- Hides and shields the axle nut in the middle of a mower's driven wheel.
- Datum: the floor of the wheel's centre recess. The recess is 49.2 mm across there and 50 at its mouth, 18 mm up.
- The floor is 3.5 mm thick and open behind. It has three openings 120 degrees apart, each 10 mm wide, from 20.8 to 24.0 mm off the axis.
- The axle's stud stands 13.2 mm above the floor, with a 16 mm washer round its foot.
- Must stay on over bumps, yet a dealer must be able to prise it off without breaking it.
- Sun, rain, mud, hosing.
- 40,000 a year.

Removal without damage decides the design: three long, supple arms reach through the floor's openings and catch behind it. Each is about 17 mm long and 1.7 thick, and bends 0.6 mm to pass. Strain is 3 x 1.7 x 0.6 / (2 x 17²) = 0.5 %, easy for ASA, which also stands the sun. The barbs' holding faces slope at about 40 degrees, so a firm pull with a blade under the rim lets them slide out.

Arms alone would let the cap sink until it touched the stud. Opposite each arm a leg, 6 mm wide, stands on the recess's floor and fixes the height. The cap's underside is then 18 mm up, over 4.5 clear of the stud.

The cap is 47 mm across, a loose fit that doesn't jam on grit. Everything points one way, and the barbs overhang nothing but open space, so a plain two-plate mould makes it.

The model, in CadQuery:

```python
"""Hub cap. The floor of the wheel's recess, the brief's datum, is at z = 24 here (WEB_Z); z points out of the wheel."""

import math
import cadquery as cq

SHUT_OFF = 3.5  # degrees that an upright edge leans where the mould parts along it
CAP_Z = 43
CAP_HOOK_R = 23.8
WEB_Z = 24
CAP_LEG_W = 6


def tan(degrees):
    return math.tan(math.radians(degrees))


def slab(length, width, x, root, tip, draft=1.0):
    """Extrudes a rectangle down from level root to level tip, narrowing by its draft."""
    return cq.Workplane("YX", origin=(x, 0, root)).rect(width, length).extrude(root - tip, taper=draft)


def turned(points):
    """Revolves a profile (r, z) about an upright axis."""
    return cq.Workplane("XZ").polyline(points).close().revolve(360, (0, 0, 0), (0, 1, 0))


HOOK_W, HOOK_T, BARB = 10, 1.6, 0.6


def hook(radius, root, under, way, turns, ramp=0.0):
    """Snap arms that hang from level root at radius and catch below level under; way: 1 for a barb outward, -1 inward; with a ramp they can be prised out."""
    profile = [
        ((under - root) * tan(0.7), root),
        (0, under - 0.1),
        (BARB + 0.2, under - 0.1 - ramp),
        (BARB + 0.2, under - 0.8 - ramp / 2),
        (-0.5, under - 3.5),
        (-HOOK_T + 0.2, under - 3.5),
        (-HOOK_T - 0.3, root),
    ]
    side = (
        cq.Workplane("XZ")
        .polyline([(radius + way * r, z) for r, z in profile])
        .close()
        .extrude(HOOK_W, both=True)
    )
    width = HOOK_W - 1.5 + 2 * (root - under) * tan(SHUT_OFF)
    arm = slab(10, width, radius, root, under - 4, SHUT_OFF).intersect(side)
    return [arm.rotate((0, 0, 0), (0, 0, 1), turn) for turn in turns]


CAP_HOOKS = 30, 150, 270

skirt = CAP_HOOK_R - 0.1

# one opposite each hook seats the cap on the wheel's web
leg = slab(10, CAP_LEG_W, -skirt, CAP_Z - 6, WEB_Z).intersect(
    turned([
        (skirt - 2.4, CAP_Z - 6),
        (skirt - 2.2, WEB_Z),
        (skirt - 0.4, WEB_Z),
        (skirt - 0.2, CAP_Z - 6),
    ])
)

cap = turned([
    (0, CAP_Z + 1.5),
    (skirt - 3, CAP_Z + 1),
    (skirt - 2.5, CAP_Z + 0.4),
    (skirt - 1.5, CAP_Z + 0.4),
    (skirt - 0.4, CAP_Z - 0.6),
    (skirt - 0.2, CAP_Z - 6),
    (skirt - 2.4, CAP_Z - 6),
    (skirt - 2.6, CAP_Z - 2),
    (0, CAP_Z - 1),
])
for arm in hook(CAP_HOOK_R, CAP_Z - 6, WEB_Z - 3.5, 1, CAP_HOOKS, 0.7):
    cap = cap.union(arm)
for turn in CAP_HOOKS:
    cap = cap.union(leg.rotate((0, 0, 0), (0, 0, 1), turn))

result = cap
```
